A wheel of a 500 kg site robot is sprung by coil springs round upright guide posts. This part holds the top of one spring and limits the wheel's upward travel. Heights count from the post's top face.

- Post: 19.9 mm diameter, with an M8 thread 18 mm deep in its top.
- Spring: 40 mm outside, 6 mm wire; its upper end lies level with the post's top face. It pushes up with 530 N at ride height and 1.0 kN at full travel.
- Sliding bush below: 25 mm outside, 20 mm bore, its top 20 mm below the datum at ride height. It must be stopped after rising 10 mm.
- The stop takes up to 2.5 kN.
- Concrete dust and damp.
- 800 a year.

The spring and the stop both push this part upward, so an M8 screw has to hold it down on the post. One turned piece does both jobs: a disc 42 across and 6 thick for the spring, and a sleeve below it for the stop.

The sleeve is 10 long, which leaves the bush exactly its 10 of travel. Its outside of 25 matches the bush and clears the spring's 28 bore by 1.5 all round. Its 20.2 bore centres it on the post. At its chamfered end, 2,500 N on 132 mm² gives 19 MPa.

The disc bends round the screw head. Both forces together give about 22 N·m on 245 mm³, or 90 MPa, which is easy for C45. It is turned from bar in C45, blackened and then oiled. The black layer alone hardly resists damp; the oil that it holds does, and is renewed at service.

CAD program (build123d, mm):

```python
"""Spring seat."""

from functools import cache
from build123d import *

CLEAR = {3: 3.4, 4: 4.5, 5: 5.5, 6: 6.6, 8: 9, 10: 11, 12: 13.5}
GEAR_Z = 165
GEAR_FACE = 15
GEAR_HUB_H = 2
SLEW_H = 15
SLEW_Z = GEAR_Z + GEAR_FACE + GEAR_HUB_H
MODULE_Z = SLEW_Z + SLEW_H
MODULE_T = 12
BUMP = 10
BUSH_FOOT = 3  # at ride height the bush's lower end lies this far below MODULE_Z
GUIDE_D = 20
BUSH_D = 25
BUSH_L = 80
BUSH_FLANGE_T = 8
SPRING_L = 77
SEAT_Z, SEAT_D, SEAT_T = MODULE_Z + MODULE_T + BUSH_FLANGE_T + SPRING_L, 42, 6
SEAT_SLEEVE = SEAT_Z - (MODULE_Z - BUSH_FOOT + BUSH_L + BUMP)


def half_section(profile):
    """The outline of a turned piece, from points (diameter, z)."""
    with BuildSketch(Plane.XZ) as section:
        Polygon(*[(d / 2, z) for d, z in profile], align=None)
    return section.sketch


SEAT_PROFILE = [(CLEAR[8], SEAT_T), (SEAT_D - 1, SEAT_T), (SEAT_D, SEAT_T - 0.5), (SEAT_D, 0), (BUSH_D, 0), (BUSH_D, 0.5 - SEAT_SLEEVE), (BUSH_D - 1, -SEAT_SLEEVE), (GUIDE_D + 0.2, -SEAT_SLEEVE), (GUIDE_D + 0.2, 0), (CLEAR[8], 0)]


@cache
def make_spring_seat():
    with BuildPart() as part:
        revolve(half_section(SEAT_PROFILE), Axis.Z)  # its sleeve is the bump stop
    return part.part


result = make_spring_seat()
```
